- A harness leaves the shelter of a robot turret's side wall and runs forward to the arm. Just there it needs a shield against knocks from the side.
- Datum: the lower of two M8 threads in the wall's outer face; x forward, z up.
- Second thread: 40 mm above the first.
- Seat: a raised pad from x = −20 to 20 and z = −16 to 56 mm. The wall round it lies 4 mm lower.
- The wall's front edge is at x = 28 up to z = 50, then slopes back to x = −47 at z = 150.
- Harness: 37 mm thick, about 90 mm behind the face. Its middle leaves the wall at about z = 45 and rises forward. Shield at least its upper part over the first 50 mm.
- Knock: 200 N at the free edge.
- 1,500 a year; coolant mist.

A flat plate on the wall's own face does this without a bend. It is laser-cut from 3.04 mm S235 sheet and powder-coated.

The plate begins on the pad and widens upward and forward. It reaches x = 81, which is 53 mm past the wall's edge, and z = 148, so the upper part of the rising harness stays behind it. The lower edge slopes up from x = 26 at z = 28, which leaves the harness's underside open.

Two 9 mm holes take the M8 screws. A 200 N knock at the tip has a 61 mm lever from the pad's edge. If only the 72 mm beside the pad resists, the stress is 12,200 / (72 × 3.04² / 6) = 110 MPa, about half of yield. The upper front corner is the worst place for a knock: it is 101 mm from the pad's nearest corner. Square to that lever the plate is 81 mm wide where it leaves the pad, so the mean stress across it is 20,200 / (81 × 3.04² / 6) = 162 MPa, about 70% of yield. All corners are rounded by 6 to 10 mm, since people and cables brush past them.

The model, in CadQuery:

```python
"""Cable guard. Here x is forward and y is up, and the hole for the lower thread is at (122, 400). The outer face is at z = 0; the face at z = 3.04 lies on the pad."""

import cadquery as cq

SHEET = 3.04
GUARD_BOLTS = [(122, 440), (122, 400)]
GUARD = [(100, 382, 6), (148, 382, 6), (148, 428, 8), (205, 452, 10), (184, 548, 10), (100, 548, 6)]  # x, y, corner radius

piece = (
    cq.Workplane("XY")
    .polyline([(x, y) for x, y, r in GUARD])
    .close()
    .pushPoints(GUARD_BOLTS)
    .circle(9 / 2)
    .extrude(SHEET)
)

for x, y, r in GUARD:
    piece = piece.edges(cq.selectors.NearestToPointSelector((x, y, SHEET / 2))).fillet(r)

result = piece
```
